Every pole of a 690 V fuse switch has a pull-off cover. This is its frame, open at the back; a separate front closes it. Depths run forward from the rotor's axis, heights up and down from it.

- Poles stand 35 mm apart. The fuse is up to 32 mm across, centred at depth 58.5.
- The frame starts at depth 30 and takes the front, 34.7 × 116 mm, at depth 70. The housing inside reaches height 56.
- By hand it snaps over two housing barbs, at top and bottom: 7 mm wide, ramped both ways from depth 18.9 to 22.6, peak at height 57.
- A lock bar crosses both sides at depths 34 to 38. In OFF it fills heights 4.5 to 7.2 there and the cover comes off; in ON it fills 2 to 7.2 and the cover must stay.
- Let out 12 W of fuse heat. No opening within 8 mm of live metal; the fuse screws' domed M8 heads are centred at height 47 and reach depth 50.
- 80,000 a year.

Width is what runs short: 35 mm of pitch less a 32 mm fuse leaves 3 mm for two walls and the gap to the next cover. The side walls are therefore 1 mm at the rear and thicken with the draft to 1.35 mm at the front. At the fuse's centre 32.2 mm remains inside. Polycarbonate, V0, is tough enough for such walls and for latches that bend.

The latches are tongues behind the frame, 14 mm wide and 1.2 mm thick at the root, with a window for the barb. Riding over it bends them 0.7 mm at 11 mm from the root: 1.5 × 1.2 × 0.7 / 11² = 1.0 % strain.

Each side wall has a keyhole, open to the rear through a slot 3.3 mm high. The bar's 2.7 mm neck passes it. In ON the bar is 5.2 mm high and catches about 2 mm of wall.

Vents go through the top and bottom only from depth 57 forwards, 8.8 mm aslant from the domes of the screw heads. The rows behind are 0.7 mm grooves, as they lie over the live screws.

The model, in build123d:

```python
"""Fuse cover. It pulls off by hand. Its latches stand out behind it, so that no slit opens over live metal."""

from contextlib import contextmanager
from math import radians, tan
from build123d import *

SIDE, FRONT, TOP = Plane.YZ, Plane.XZ, Plane.XY  # offsets run to the right, to the front and up
CUT = Mode.SUBTRACT
DRAFT = 0.5
PITCH = 35
BACK = 30
BAR_REAR = 34
BAR_FRONT = 38
BAR_LOW = 2
BAR_NECK = 4.5
BAR_TOP = 7.2
HALF = PITCH / 2
COVER_W = 34.7
COVER_TOP = 58
COVER_SEAM = 70
COVER_SIDE, COVER_END = 1, 1.8  # walls
VENTS, BLIND_VENTS, VENT_W = (63, 58), (53, 49), 25  # the rear rows lie over live metal and don't go through
LATCH_W = 14
LATCH_T = 1.2
LATCH_CATCH = 19
LATCH_TIP = 17.2
BARB_W = 7
COVER_ROOF = COVER_TOP - COVER_END


@contextmanager
def prism(plane, start, end, mode=Mode.ADD, draft=DRAFT):
    """Extrudes the sketch drawn inside from start to end; it narrows on the way by the draft."""
    root = plane.offset(start)
    with BuildSketch(root, mode=Mode.PRIVATE) as sketch:
        yield
    way = plane.z_dir * (end - start)
    bodies = [Solid.extrude(face, way) for face in sketch.sketch.faces()]
    if draft:
        upright = lambda face: abs(face.normal_at().dot(plane.z_dir)) < 0.01
        bodies = [body.draft(body.faces().filter_by(upright), Plane(root.origin, z_dir=way), draft) for body in bodies]
    add(bodies, mode=mode)


def rect(u0, u1, v0, v1, r=0, mode=Mode.ADD):
    with Locations(((u0 + u1) / 2, (v0 + v1) / 2)):
        if r:
            RectangleRounded(abs(u1 - u0), abs(v1 - v0), r, mode=mode)
        else:
            Rectangle(abs(u1 - u0), abs(v1 - v0), mode=mode)


def cover_room(mode):
    flare = (BACK - LATCH_TIP) * tan(radians(DRAFT))
    with prism(FRONT, LATCH_TIP, COVER_SEAM, mode):
        Rectangle(COVER_W - 2 * (COVER_SIDE - flare), 2 * (COVER_ROOF + flare))


with BuildPart() as part:
    with prism(FRONT, BACK, COVER_SEAM, draft=0):
        RectangleRounded(COVER_W, 2 * COVER_TOP, 1)
    with prism(FRONT, BACK, LATCH_TIP):  # latches
        for z in (-1, 1):
            rect(-LATCH_W / 2, LATCH_W / 2, z * (COVER_ROOF - 1), z * (COVER_ROOF + LATCH_T))
    cover_room(CUT)
    with prism(TOP, -COVER_TOP, -COVER_TOP - 0.7, draft=0):  # gate pad on the underside
        rect(-3, 3, -COVER_SEAM, 1.6 - COVER_SEAM)
    for z in (-1, 1):
        with prism(TOP, z * COVER_TOP, z * (COVER_TOP + 0.7), draft=0):  # pad at the rear edge
            rect(-2.5, 2.5, -BACK, -BACK - 2)
        with prism(TOP, z * COVER_TOP, z * (COVER_TOP - 2.5), CUT, 0):
            rect(-VENT_W / 2, VENT_W / 2, -VENTS[0] - 1.5, -VENTS[0] + 1.5)
            rect(-BARB_W / 2 - 0.3, BARB_W / 2 + 0.3, -LATCH_CATCH, -LATCH_CATCH - 4)
        for rows, deep in ((VENTS[1:], 2.5), (BLIND_VENTS, 0.7)):
            with prism(TOP, z * COVER_TOP, z * (COVER_TOP - deep), CUT, 0):
                for at in rows:
                    for x in (-1, 1):
                        rect(x, x * VENT_W / 2, -at - 1, -at + 1)
    with prism(SIDE, -HALF, HALF, CUT, 0):  # keyholes for the lock bar
        rect(-BACK, -BAR_FRONT, BAR_NECK - 0.3, BAR_TOP + 0.3)
        rect(0.3 - BAR_REAR, -BAR_FRONT - 0.3, BAR_LOW - 0.3, BAR_TOP + 0.3)

result = part.part
```
